The gripper of an assembly robot bolts to this plate, which hangs from three leaning spring pads. Datum: gripper face, z = 0, robot upward, first pad at 0°.

- Gripper, on a 70 mm circle: M5 wire inserts (5 mm long) at 75°, 195°, 315°; M5 through holes at 60°, 180°, 300°; 5 mm dowels at 30°, 210°. Its 16 mm spigot is up to 2 mm long.
- Pads at 0°, 120°, 240°: 18 mm ends centred at radius 36.7 mm, z = 5.1, leaning 4.5° inward going down. Each has an M3 thread and a 2.5 mm dowel, 1.5 mm proud, 5.7 mm outward.
- Lock seat: 50.5 mm flange on a 49 mm shim whose underside is at z = 6. Its 26.96 mm spigot reaches down to z = 2.6.
- Three M3 × 12 screws on a 38.2 mm circle at 105°, 225°, 345° must reach z = 15.5.
- A 15.5 mm cone drops to z = 2.1 and may stand 4 mm off centre.
- Push 2,646 N, pull 264 N. Yearly need: 500.

Everything here has to stay below a flat gripper face, in as little height as possible. I use 6061-T6, turned, drilled and anodised black; the leaning pad seats are cut on an angle plate.

- Thickness is 7 mm. At a pad's axis that is a 1.9 mm seat, 1.6 mm under the screw head and a 3 mm head, which ends about 0.3 mm below the face.
- A 27 mm well, 5 mm deep, centres the lock seat's spigot and gives the cone its room. The 2 mm floor left under it holds the 16 mm H7 bore for the gripper.
- A 51 mm recess, 1 mm deep, sets the shim at z = 6.
- The M3 counterbores are 3.5 mm deep, so the heads sit 0.5 mm under the face and clamp through 2.5 mm of plate.
- Each pad seat has a 2.7 mm hole for the dowel, which takes the screw's torque off the rubber.

The part in CadQuery (millimetres):

```python
"""Tool plate. z = 0 is the tool face; the first pad is on +X."""

import math
import cadquery as cq

PLATE_D = 98.5
PLATE_T = 7
HEIGHT = 50
EDGE, LEAD = 0.3, 0.5  # broken edges and lead-ins
THIRDS = (0, 120, 240)
M3_CLEAR = 3.4
M3_BORE = 6.1
MOUNT_PCD = 70
INSERT_AT, CLEAR_AT, DOWEL_AT = 75, 60, 30
M5_CLEAR = 5.3
INSERT_D = 6
DOWEL_D = 5
BURR = 0.2  # chamfer of a screw hole
PILOT_D = 16  # H7, centres the gripper by a spigot of 2 at most
PAD_R = 38.3  # pitch radius at half height
PAD_LEAN = 4.5
SHIMS = 21
SHIM_PITCH = 1.2
SHIM_T = 0.45
LAYER_T = SHIM_PITCH - SHIM_T
STACK = SHIMS * SHIM_PITCH + LAYER_T
END_D = 18
END_T = 7
PAD_L = STACK + 2 * END_T
PAD_SEAT_D = END_D + 0.2
PAD_GRIP = 1.6  # plate under the pad screw's head
PEG_R = 5.7
PEG_HOLE, PEG_DEPTH = 2.7, 2  # in the plates
LEG_AT = -15
LEG_PCD = 38.2
LEG_SCREW_SUNK = 3.5
SEAT_D = 50.5
RECESS_D, RECESS_DEPTH = SEAT_D + 0.5, 1  # for the shim, in the tool plate
SPIGOT_D = 27
WELL_DEPTH = 5  # the released cone stays in this well, above the pilot bore, with any shim
Z_SETTING = PLATE_T - RECESS_DEPTH


def polar(radius, angle):
    return radius * math.cos(math.radians(angle)), radius * math.sin(math.radians(angle))


def ring_of(pcd, first, count=3):
    """Centres of evenly spaced holes."""
    return [polar(pcd / 2, first + k * 360 / count) for k in range(count)]


def pad_frame(angle):
    """Middle of a pad, above the tool face: Z up along the pad, X outward, toward its dowel."""
    return cq.Location((0, 0, 0), (0, 0, 1), angle) * cq.Location((PAD_R, 0, HEIGHT / 2), (0, 1, 0), PAD_LEAN)


INSERT_HOLES, CLEAR_HOLES, DOWEL_HOLES = ring_of(MOUNT_PCD, INSERT_AT), ring_of(MOUNT_PCD, CLEAR_AT), ring_of(MOUNT_PCD, DOWEL_AT, 2)
MOUNT_HOLES = ((INSERT_HOLES, INSERT_D, BURR), (CLEAR_HOLES, M5_CLEAR, BURR), (DOWEL_HOLES, DOWEL_D, EDGE))


def pad_seat_mouths(z):
    """Where the three pads' axes pass through a plate's inner face."""
    return ring_of(2 * (PAD_R + (z - HEIGHT / 2) * math.tan(math.radians(PAD_LEAN))), 0)


def pad_seat_cutter():
    """What a pad's seat takes out of a plate: the seat at z = 0, and beneath it the dowel's hole and the screw's."""
    return (
        cq.Workplane("XY").circle(PAD_SEAT_D / 2).extrude(END_T / 2)
        .union(cq.Workplane("XY").circle(M3_CLEAR / 2).extrude(-PAD_GRIP))
        .union(cq.Workplane("XY", origin=(0, 0, -PAD_GRIP)).circle(M3_BORE / 2).extrude(-PLATE_T))
        .union(cq.Workplane("XY").center(PEG_R, 0).circle(PEG_HOLE / 2).extrude(-PEG_DEPTH))
        .union(cq.Workplane(obj=cq.Solid.makeCone(
            PEG_HOLE / 2, PEG_HOLE / 2 + BURR, BURR, pnt=cq.Vector(PEG_R, 0, -BURR))))
    )


well, seat = PLATE_T - WELL_DEPTH, pad_seat_cutter()
pilot_r, plate_r, recess_r, spigot_r = PILOT_D / 2, PLATE_D / 2, RECESS_D / 2, SPIGOT_D / 2
plate = (
    cq.Workplane("XZ")
    .polyline([
        (pilot_r, EDGE), (pilot_r + EDGE, 0),
        (plate_r - EDGE, 0), (plate_r, EDGE),
        (plate_r, PLATE_T - EDGE), (plate_r - EDGE, PLATE_T),
        (recess_r + EDGE, PLATE_T), (recess_r, PLATE_T - EDGE),
        (recess_r, Z_SETTING),
        (spigot_r + LEAD, Z_SETTING), (spigot_r, Z_SETTING - LEAD),
        (spigot_r, well),
        (pilot_r + EDGE, well), (pilot_r, well - EDGE),
    ])
    .close()
    .revolve(360, (0, 0, 0), (0, 1, 0))
)

# the screw holes are sunk from the tool face, where local y is -Y
tool_face = cq.Workplane(cq.Plane(origin=(0, 0, 0), xDir=(1, 0, 0), normal=(0, 0, -1)))
for centres, d, lead in MOUNT_HOLES:
    plate = (
        plate.copyWorkplane(tool_face)
        .pushPoints([(x, -y) for x, y in centres])
        .cskHole(d, d + 2 * lead, 90)
    )
plate = (
    plate.copyWorkplane(tool_face)
    .pushPoints([(x, -y) for x, y in ring_of(LEG_PCD, LEG_AT)])
    .cboreHole(M3_CLEAR, M3_BORE, LEG_SCREW_SUNK)
)

for a in THIRDS:
    plate = plate.cut(cq.Workplane(obj=seat.val().moved(pad_frame(a) * cq.Location((0, 0, -PAD_L / 2)))))
for x, y in pad_seat_mouths(PLATE_T):
    plate = plate.cut(cq.Workplane(obj=cq.Solid.makeCone(
        PAD_SEAT_D / 2 - EDGE, PAD_SEAT_D / 2 + EDGE, 2 * EDGE, pnt=cq.Vector(x, y, PLATE_T - 2 * EDGE))))

result = plate
```
